Please design the lid for the open side of a robot's lower arm at the shoulder. Behind it runs the harness, which enters through the lid's centre.

The arm's machined rim is 368 mm outside and 328 mm inside. It has six M5 threads, evenly spaced on a 350 mm circle about the same centre. The harness passes a split rubber grommet that snaps into a 54 mm round hole on that centre.

The lid carries no load beyond the pull of the cables. It must keep out dust and splashes (IP54), with liquid gasket on the rim, and it comes off for service. People's hands reach past its edge. We build 300 arms a year.

A flat rim and a nearly unloaded lid call for a flat disc. At 300 a year, laser-cut DC01 sheet needs no tool and no bend, and the paint of the arm protects it.

The disc is 366 mm across, so its edge stays 1 mm inside the rim's edge. It covers the 328 mm opening by 19 mm all round, which leaves room for the gasket and the screws. Six 5.5 mm holes sit on the 350 mm circle, with 5 mm of sheet outside them. The central hole is 54 mm for the grommet.

The sheet is 2.5 mm thick, and the lid weighs about 2 kg. Its outer edge is chamfered 0.4 mm on the outside, where hands meet it.

The part in build123d (millimetres):

```python
"""Shoulder cover."""

import math
from typing import NamedTuple
from build123d import *

ORIGIN = Location()
FLIP = Rot(180, 0, 0)
PITCH = {3: 0.5, 4: 0.7, 5: 0.8, 6: 1, 8: 1.25, 10: 1.5, 12: 1.75, 16: 2, 20: 2.5}
TAP_DRILL = {3: 2.5, 4: 3.3, 5: 4.2, 6: 5, 8: 6.8, 10: 8.5, 12: 10.2, 16: 14, 20: 17.5}
DRILL_POINT = 118
BREAK = 0.4  # on the rims of covers and of the castings' machined faces, where a hand meets them


def facing(origin, z, x):
    return Location(Plane(origin, x_dir=x, z_dir=z))


ALONG_Y = facing((0, 0, 0), (0, 1, 0), (1, 0, 0))


def polar(radius, angle):
    return radius * math.cos(math.radians(angle)), radius * math.sin(math.radians(angle))


def circle(pcd, count, start=0.0):
    return [polar(pcd / 2, start + 360 * k / count) for k in range(count)]


class Holes(NamedTuple):
    """Like holes along the z of frame. Their mouths lie at z and face +z (way 1) or -z (way -1)."""

    frame: Location
    z: float
    way: int
    spots: list
    d: float
    depth: float
    kind: str = "plain"  # or tapped, reamed
    through: bool = False
    sink: tuple = (0, 0)  # counterbore: diameter, depth
    deeper: float = 0  # the tap drill runs on so much further

    def places(self, lift=0.0):
        return [self.frame * Pos(x, y, self.z + self.way * lift) * (ORIGIN if self.way > 0 else FLIP) for x, y in self.spots]

    def seats(self, lift=0.0):
        """Where the screws' heads bear."""
        return self.places(lift - self.sink[1])

    @property
    def drilled(self):
        """Depth of the drill's full diameter."""
        return self.depth + (0 if self.through else {"tapped": 3 * PITCH.get(self.d, 0) + self.deeper, "reamed": 0.5, "plain": 0}[self.kind])

    @property
    def drill(self):
        return {"tapped": TAP_DRILL.get(self.d), "reamed": self.d - 0.2, "plain": self.d}[self.kind]


def outline(points):
    """A sketch through (x, y) or (x, y, corner radius) points."""
    with BuildSketch() as sketch:
        with BuildLine():
            Polyline(*[p[:2] for p in points], close=True)
        make_face()
        for x, y, radius in (p for p in points if len(p) > 2):
            fillet(sketch.vertices().sort_by_distance((x, y, 0))[0], radius)
    face = sketch.sketch.face()
    return Sketch([face if face.normal_at().Z > 0 else -face])


def turn(points, at=ORIGIN, mode=Mode.ADD):
    """Revolves (diameter, z) or (diameter, z, corner radius) points about the z of at."""
    half = at * Location(Plane.XZ) * outline([(p[0] / 2, *p[1:]) for p in points])
    return revolve(half, Axis(at.position, at.z_axis.direction), mode=mode)


def turn_ring(outer, inner, z0, z1, at=ORIGIN, mode=Mode.ADD):
    return turn([(inner, z0), (outer, z0), (outer, z1), (inner, z1)], at, mode)


def solid_of(points):
    with BuildPart() as tool:
        turn(points)
    return tool.part


def drill(*patterns):
    for holes in patterns:
        points = [(0, 0.2), (holes.d, 0.2)]
        if holes.sink[0]:
            points = [(0, 3), (holes.sink[0], 3), (holes.sink[0], -holes.sink[1]), (holes.d, -holes.sink[1])]
        if holes.through:
            points += [(holes.d, -holes.depth - 0.2), (0, -holes.depth - 0.2)]
        else:
            tip = holes.drilled + holes.drill / 2 / math.tan(math.radians(DRILL_POINT / 2))
            points += [*dict.fromkeys([(holes.d, -holes.depth), (holes.drill, -holes.depth), (holes.drill, -holes.drilled)]), (0, -tip)]
        tool = solid_of(points)
        add([place * tool for place in holes.places()], mode=Mode.SUBTRACT)


def rim_of(part, plane):
    """The outer edges of the largest face that lies in a plane."""
    faces = part.faces().filter_by(plane).filter_by(lambda face: abs(plane.to_local_coords(face.center()).Z) < 0.01)
    return faces.sort_by(SortBy.AREA)[-1].outer_wire().edges()


LOWER_ARM = 870
ELBOW_HUB = Pos(0, 0, LOWER_ARM) * ALONG_Y  # on the lower arm


class Cycloidal(NamedTuple):
    """A two-stage cycloidal reducer. The case's flange bears at z = 0, and the output faces +z."""

    name: str
    ratio: int
    flange: float
    flange_t: float
    spigot: float
    ring: float  # bore of the pin ring
    carrier: float
    case_spots: list
    case_bolt: int
    out_spots: list
    out_bolt: int
    crank_at: float
    crank: float
    sun: float
    centre: float
    first_crank: float
    kg: float

    def cranks(self):
        return [Pos(x, y) for x, y in circle(2 * self.crank_at, 3, self.first_crank)]

    @property
    def case_pin(self):
        return [(math.hypot(*self.case_spots[0]), 0)]

    @property
    def out_pin(self):
        """On one of the carrier's posts, between two screws."""
        return [polar(math.hypot(*self.out_spots[0]), self.first_crank + (70 if self is SWING_GEAR else 60))]


CARRIER_FACE = 70
SWING_MOTOR_ANGLE = 25
SWING_BOLTS = [polar(152, SWING_MOTOR_ANGLE + 60 + 120 * post + 20 * k) for post in range(3) for k in (-1, 0, 1)]
SWING_GEAR = Cycloidal("hollow cycloidal reducer 35:1, 3900 Nm, with centre gear", 35, 485, 35, 420, 374, 348, circle(453, 16, 11.25), 16, SWING_BOLTS, 16, 102, 40, 112, 116, SWING_MOTOR_ANGLE, 92)
SHOULDER_GEAR = Cycloidal("cycloidal reducer 150:1, 4900 Nm, with input gear", 150, 410, 30, 340, 290, 262, circle(388, 16, 11.25), 12, circle(226, 12, 15), 16, 60, 30, 36, 56, 0, 64)
ELBOW_GEAR = Cycloidal("cycloidal reducer 150:1, 2200 Nm, with input gear", 150, 325, 26, 270, 224, 200, circle(298, 12, 15), 10, circle(176, 12, 15), 12, 46, 24, 28, 44, 0, 39)
SHOULDER_CASE_Y = 30
ELBOW_CASE_Y = 50
SHOULDER_OUT_Y, ELBOW_OUT_Y = SHOULDER_CASE_Y + CARRIER_FACE, ELBOW_CASE_Y + CARRIER_FACE
ARM_OUTER = 256
ARM_HUBS = [(ALONG_Y, 380, SHOULDER_OUT_Y, SHOULDER_GEAR), (ELBOW_HUB, 332, ELBOW_OUT_Y, ELBOW_GEAR)]
ARM_COVER_TAPS = [Holes(hub, ARM_OUTER, 1, circle(d - 30, 6), 5, 10, "tapped") for hub, d, _, _ in ARM_HUBS]
COVER_T, COVER_D, GROMMET_HOLE = 2.5, [d - 14 for _, d, _, _ in ARM_HUBS], 54
COVER_HOLES = [Holes(ORIGIN, COVER_T, 1, taps.spots, 5.5, COVER_T, through=True) for taps in ARM_COVER_TAPS]
d = COVER_D[0]
holes = COVER_HOLES[0]

with BuildPart() as cover:
    turn_ring(d, GROMMET_HOLE, 0, COVER_T)
    chamfer(rim_of(cover, Plane.XY.offset(COVER_T)), BREAK)
    drill(holes)

result = cover.part
```
